Each wire guard on our heater hangs on six of these. The guard weighs about 1.3 kg and must go on and come off them without tools.

Datum: the axis of the guard's 4 mm cross bar, to which the part is welded, and the outer face of the leg's wall. The bar touches that face. The wall is 2 mm thick and has an upright slot, 5 mm wide and 17 mm long with round ends, from 6.2 mm below the bar's axis to 10.8 mm above it. The room in front of the wall ends 8.5 mm out, where other wires begin.

The guard is pushed in square to the wall and then drops. It must not fall out when it is knocked or pulled forward. Each part carries about 2 N. It lives outdoors beside a hot glass tube. Quantity: 360,000 a year.

A bent piece of wire is the cheapest hook at this number, and it welds to the bar at a simple crossing. I use 3 mm mild steel, cut and bent, then chromed with the guard.

One leg runs under the bar and through the wall, and the other hangs down behind it. The hook is 14 mm tall, so it passes the 17 mm slot. Once dropped, its tail reaches about 10 mm below the slot's lower end, and the guard must rise by that much before it comes free.

Behind the 2 mm wall the tail has 0.6 mm of play. That is enough to drop freely, and small enough for the bend to wedge on the slot's end and stop rattling. The bend's inside radius is 3 mm, one wire diameter.

The front leg ends 8.5 mm out from the wall, which gives the bar a full crossing for the weld.

The part in FreeCAD (millimetres):

```python
"""Guard hook. y points up, from the front leg's axis, which lies 3.5 mm below the bar's; z points outward, from the wall's outer face."""

import math

import FreeCAD as App
import Part
from FreeCAD import Vector

WING_T = 2
FRAME_D = 4.5
BAR_D = 4
PEG_D = 3
PEG_R = 4.5
PEG_DROP = 8
PEG_PLAY = 0.6


def guard_hook_path():
    tail = -WING_T - PEG_D / 2 - PEG_PLAY
    start = Vector(0, 0, BAR_D + FRAME_D)
    bend_start = Vector(0, 0, tail + PEG_R)
    bend_end = Vector(0, -PEG_R, tail)
    end = Vector(0, -PEG_R - PEG_DROP, tail)
    k = PEG_R * (1 - math.sqrt(0.5))
    bend_mid = Vector(0, -k, tail + k)
    return Part.Wire([
        Part.LineSegment(start, bend_start).toShape(),
        Part.Arc(bend_start, bend_mid, bend_end).toShape(),
        Part.LineSegment(bend_end, end).toShape(),
    ])


path = guard_hook_path()

profile = Part.Wire(Part.makeCircle(PEG_D / 2, Vector(0, 0, BAR_D + FRAME_D)))
result = path.makePipeShell([profile], True, False, 1)

Part.show(result)
```
